A ball-screw slide sits across the deck of a welding carriage. This part is its bed: it ties the slide's plates together and to the deck. Datum: the gun-side end, the centreline and the deck's face.

- **End plates:** one at 0 and one at 244 mm, both 80 mm wide. Each is held by four M5 screws at ±10 and ±30 mm, 10 mm above the deck.
- **Bearing plate:** stands on the bed 20 mm above the deck, centred at 208 mm, with M5 threads in its foot at ±30 mm. It is fitted from below before the bed goes on the deck.
- **Deck:** flat from 24 to 206 mm, with M5 threads at ±10 mm, at 60 and 170 mm.

The screw, 41 mm above the deck, can push the bearing plate with 400 N either way when the slide hits a stop. Keep the top clear for the moving block, whose underside runs 21 mm above the deck. Spatter and dust fall on it. We build 200 slides a year.

Every plate sits on a constant 80 × 20 mm section, and that is a stock aluminium profile. Sawing it and milling it to 244 mm needs no tool of our own, which suits 200 a year.

The profile's four round ports lie at ±10 and ±30 mm, at mid height, just where the end plates' screws come. At 4.2 mm they already have the tapping size for M5, so each end is only tapped, 14 mm deep.

Four screws go down into the deck and two go up into the bearing plate. All have 10 mm counterbores, 6.5 mm deep. That is 0.5 mm deeper than the profile's slots, so the heads bear on the web and not on the slots' thin lips. It also sinks them fully: the upper ones clear the moving block, and the lower ones let the bed lie flat on the deck.

The profile's 6 mm slots stay open on all four faces. The four on top catch spatter and dust, and the block passes only 1 mm above them. They have to be vacuumed out regularly, not blown out, which would drive grit into the slide's bearings, and spatter that sticks to the top has to be scraped off.

The model, in FreeCAD:

```python
"""Slide base. Z runs along it from the gun-side end, and Y points up. The origin is at mid height, 10 mm above the deck's face.
BASE_Y, BEARING_PLATE_Y and the second figures in BASE_SCREWS are places across the carriage: 115 less such a place gives Z."""

import FreeCAD as App
import Part
from FreeCAD import Vector
from math import atan2, cos, degrees, hypot, pi, radians, sin, tan

Y, Z = Vector(0, 1, 0), Vector(0, 0, 1)
CLEAR = {2.5: 2.9, 3: 3.4, 4: 4.5, 5: 5.5, 6: 6.6, 8: 9}


def polar(r, angle):
    return r * cos(radians(angle)), r * sin(radians(angle))


def bore(at, way, d, depth, head=None):
    """A hole from its mouth along way.
    head: diameter and depth of a counterbore."""
    start = Vector(*at) - way * 0.01
    hole = Part.makeCylinder(d / 2, depth + 0.01, start, way)
    if head:
        hole = hole.fuse(Part.makeCylinder(head[0] / 2, head[1] + 0.01, start, way))
    return hole


SLIDE_W = 80
BASE_H = 20
BASE_Y = (-129, 115)
BASE_CELLS, BASE_PORT_D = [-30, -10, 10, 30], 4.2  # a 20 x 80 profile with 6 mm slots
BASE_SCREWS = [(x, t * 55) for x in BASE_CELLS[1:3] for t in (-1, 1)]  # their 3 mm key passes between the ball screw and the rods
BASE_SCREW_SUNK = 6.5
FOOT_SCREWS = BASE_CELLS[::3]  # up through the base into the bearing plate
BEARING_PLATE_Y = -99
BEARING_PLATE_T = 12


def slot_corners(along, face, turn):
    """One T-slot of the slide base, its mouth at along on a face that far from the middle."""
    half = [(-3.1, 0, 0.4), (-3.1, 1.8, 0.4), (-5.5, 1.8, 0.4), (-5.5, 3, 0.4), (-2.6, 6, 0.4)]
    c, s = polar(1, turn)
    return [((along + u) * c - (v - face) * s, (along + u) * s + (v - face) * c, r)
            for u, v, r in half + [(-u, v, r) for u, v, r in reversed(half)]]


BASE_SECTION = [p for turn, cells, face, end in ((0, BASE_CELLS, BASE_H / 2, SLIDE_W / 2), (90, [0], SLIDE_W / 2, BASE_H / 2),
                                                 (180, BASE_CELLS, BASE_H / 2, SLIDE_W / 2), (270, [0], SLIDE_W / 2, BASE_H / 2))
                for p in [*(q for cell in cells for q in slot_corners(cell, face, turn)),
                          (*polar(hypot(end, face), turn - degrees(atan2(face, end))), 1.5)]]
BASE_VOIDS = [[(x + u, v, 0.5) for u, v in ((-2.8, -8.2), (2.8, -8.2), (2.8, -6.2), (6, -3), (6, 3), (2.8, 6.2),
                                            (2.8, 8.2), (-2.8, 8.2), (-2.8, 6.2), (-6, 3), (-6, -3), (-2.8, -6.2))]
              for x in (-20, 0, 20)]
BASE_L = BASE_Y[1] - BASE_Y[0]
# The ports are the core holes of the M5 threads in the ends
BASE_BORES = [*[bore((x, 0, z), w, 5, 14) for x in BASE_CELLS for z, w in ((0, Z), (BASE_L, -Z))],
              *[bore((x, BASE_H / 2, BASE_Y[1] - y), -Y, CLEAR[5], BASE_H + 0.01, head=(10, BASE_SCREW_SUNK)) for x, y in BASE_SCREWS],
              *[bore((x, -BASE_H / 2, BASE_Y[1] - BEARING_PLATE_Y - BEARING_PLATE_T / 2), Y, CLEAR[5], BASE_H + 0.01,
                     head=(10, BASE_SCREW_SUNK)) for x in FOOT_SCREWS]]


def corners(points):
    """For each corner of an outline: where its arc starts, its middle, where it ends, and its radius."""
    out = []
    for before, here, after in zip(points[-1:] + points[:-1], points, points[1:] + points[:1]):
        p, r = Vector(here[0], here[1], 0), here[2]
        u = (Vector(before[0], before[1], 0) - p).normalize()
        v = (Vector(after[0], after[1], 0) - p).normalize()
        half = u.getAngle(v) / 2
        if r and half < pi / 2 - 1e-6:
            out.append((p + u * (r / tan(half)), p + (u + v).normalize() * (r / sin(half) - r), p + v * (r / tan(half)), r))
        else:
            out.append((p, p, p, 0))
    return out


def outline(points):
    """The face inside an outline, on the XY plane."""
    turns, edges = corners(points), []
    for (start, middle, end, r), following in zip(turns, turns[1:] + turns[:1]):
        if r:
            edges.append(Part.Arc(start, middle, end).toShape())
        if (following[0] - end).Length > 1e-6:
            edges.append(Part.LineSegment(end, following[0]).toShape())
    return Part.Face(Part.Wire(edges))


base = outline(BASE_SECTION).extrude(Z * BASE_L)
voids = [outline(void).extrude(Z * BASE_L) for void in BASE_VOIDS]
ports = [Part.makeCylinder(BASE_PORT_D / 2, BASE_L, Vector(x, 0, 0)) for x in BASE_CELLS]
base = base.cut(voids + ports)

result = base.cut(BASE_BORES).removeSplitter()
Part.show(result)
```
